A small air cylinder pushes a screwdriver motor down at each screw. This bracket holds the cylinder on the head's vertical slide.

- Datum: the midpoint between two M4 threads in the slide's front face, 10 mm apart on a level line. The threads are 8 mm deep.
- The cylinder stands upright, rod down. Its axis is 27 mm to the right of the datum and 11.5 mm in front of the face; its shoulder rests 6 mm above the datum.
- The shoulder is 17 mm across. Below it is a nose M10 × 1, 8 mm long, with a nut 14 mm across flats and 4 mm high that a spanner must reach.
- The cylinder pushes with 67 N at 6 bar, once for each screw.
- The motor's body passes 26 mm in front of the face. The head's cover lies 38.8 mm to the right of the datum.
- Make 600 a year, for a clean indoor workshop.

The cylinder's nose sets the main size. It is 8 mm long and its nut takes 4 mm, so the seat can be only 4 mm thick. A block 12 mm high takes the two screws, and a 4 mm tongue reaches out from its top to the cylinder.

The tongue starts 15 mm from the cylinder's axis. That leaves about 7 mm between the nut's corners and the block for a spanner. At its root the tongue is 20 mm wide and bends under 67 × 15 = 1,005 N mm: 1,005 / (20 × 4² / 6) = 19 N/mm², which is low for aluminium even at one stroke per screw.

The bracket is 20 mm deep, as the cylinder's shoulder needs, and stays 6 mm clear of the motor. The screw heads are sunk 7 mm from the front, so that M4 × 20 screws reach 7 mm into the slide.

It is milled from 6061-T6 bar, which needs no tooling at 600 a year, then tumbled and anodised black.

The model, in build123d:

```python
"""Cylinder bracket. The brief's datum lies at (0, 56, 96); x runs to the right, y to the rear and z up."""

from collections import namedtuple
from build123d import *

FRONT = (0, -1, 0)
DOWN = (0, 0, -1)
UP = (0, 0, 1)
CUT = Mode.SUBTRACT
ON_BASE = (Align.CENTER, Align.CENTER, Align.MIN)
CLEARANCE = {3: 3.4, 4: 4.5, 5: 5.5, 6: 6.6, 8: 9}
COUNTERBORE = {3: 6.5, 4: 8, 5: 9, 6: 11, 8: 14}
CAP = "Cap screw"
SUNK = "Countersunk screw"
Fix = namedtuple("Fix", "points way d length grip head", defaults=[CAP])


def grid(xs, ys, zs):
    """Every point with these coordinates; a plain number stands for one."""
    xs, ys, zs = [v if isinstance(v, (list, tuple)) else [v] for v in (xs, ys, zs)]
    return [(x, y, z) for x in xs for y in ys for z in zs]


def pair(half, middle=0):
    return (middle - half, middle + half)


Guide = namedtuple("Guide", "w h waist pitch screw head sink top gap block_w block_l steel_l along across deep")
MINI_15 = Guide(15, 10, 12.6, 40, 3, 6, 4.5, 16, 4, 32, 42, 26.7, 20, 25, 4)
Ram = namedtuple("Ram", "bore barrel cap_d cap_l dead nose pitch nose_l rod reach thread")
STROKE_RAM = Ram(12, 13.3, 17, 11, 46, 10, 1, 8, 5, 13, 15)
SPINE_Y = (110, 120)
NUT_BLOCK_Y = (64, SPINE_Y[0] - MINI_15.top)
SLIDE_Y = (56, NUT_BLOCK_Y[0])
CYLINDER_AT = (27, 44.5, 102)
CYLINDER_BRACKET_H = 12
TONGUE_T = 4
CYLINDER_BRACKET_FIX = Fix(grid(pair(5), SLIDE_Y[0], CYLINDER_AT[2] - CYLINDER_BRACKET_H / 2), FRONT, 4, 20, 13)


def at(point, way=UP, x=None):
    """A place whose z points along way."""
    return Plane(point, x_dir=x, z_dir=way).location


def step(point, way, distance):
    return tuple(Vector(point) + Vector(way) * distance)


def outline(corners):
    """A sketch through corners (u, v) or (u, v, radius)."""
    points = [c[:2] for c in corners]
    if sum(a[0] * b[1] - b[0] * a[1] for a, b in zip(points, points[1:] + points[:1])) < 0:
        points.reverse()
    with BuildSketch() as sketch:
        Polygon(*points, align=None)
        for u, v, radius in [c for c in corners if len(c) == 3 and c[2]]:
            fillet(sketch.vertices().sort_by_distance((u, v, 0))[0], radius)
    return sketch.sketch


def prism(axis, corners, span, mode=Mode.ADD):
    """Extrudes an outline over a span of x (corners are y, z), y (x, z) or z (x, y)."""
    low, high = sorted(span)
    plane = {"x": Plane.YZ.offset(low), "y": Plane.XZ.offset(-high), "z": Plane.XY.offset(low)}[axis]
    extrude(plane * outline(corners), amount=high - low, dir=plane.z_dir, mode=mode)


def block(xs, ys, zs, mode=Mode.ADD):
    with Locations(tuple(sum(span) / 2 for span in (xs, ys, zs))):
        Box(*(abs(b - a) for a, b in (xs, ys, zs)), mode=mode)


def rounds(points, way, d, length, mode=Mode.ADD):
    with Locations(*[at(p, way) for p in points]):
        Cylinder(d / 2, length, align=ON_BASE, mode=mode)


def drill(points, way, d, depth):
    rounds(points, way, d, depth, CUT)


def cleared(fix, thick=None):
    """The clearance holes of a screw pattern; the heads are sunk where the piece is thicker than the grip."""
    drill(fix.points, fix.way, CLEARANCE[fix.d], fix.grip)
    seats = [step(p, fix.way, fix.grip) for p in fix.points]
    if thick:
        drill(seats, fix.way, COUNTERBORE[fix.d], thick - fix.grip)
    if fix.head == SUNK:
        with Locations(*[at(p, fix.way) for p in seats]):
            Cone(fix.d / 2, 1.12 * fix.d, 0.62 * fix.d, align=(Align.CENTER, Align.CENTER, Align.MAX), mode=CUT)


(x, y, z), r = CYLINDER_AT, STROKE_RAM.cap_d / 2
with BuildPart() as bracket:
    prism("z", [(-12, y - r), (x + 9, y - r, 4), (x + 9, SLIDE_Y[0]), (-12, SLIDE_Y[0])], (z - CYLINDER_BRACKET_H, z))
    block((12, x + 9), (y - r, SLIDE_Y[0]), (z - CYLINDER_BRACKET_H, z - TONGUE_T), CUT)  # room for the cylinder's nut and its spanner
    drill([CYLINDER_AT], DOWN, STROKE_RAM.nose + 0.2, TONGUE_T)
    cleared(CYLINDER_BRACKET_FIX, SLIDE_Y[0] - y + r)

result = bracket.part
```
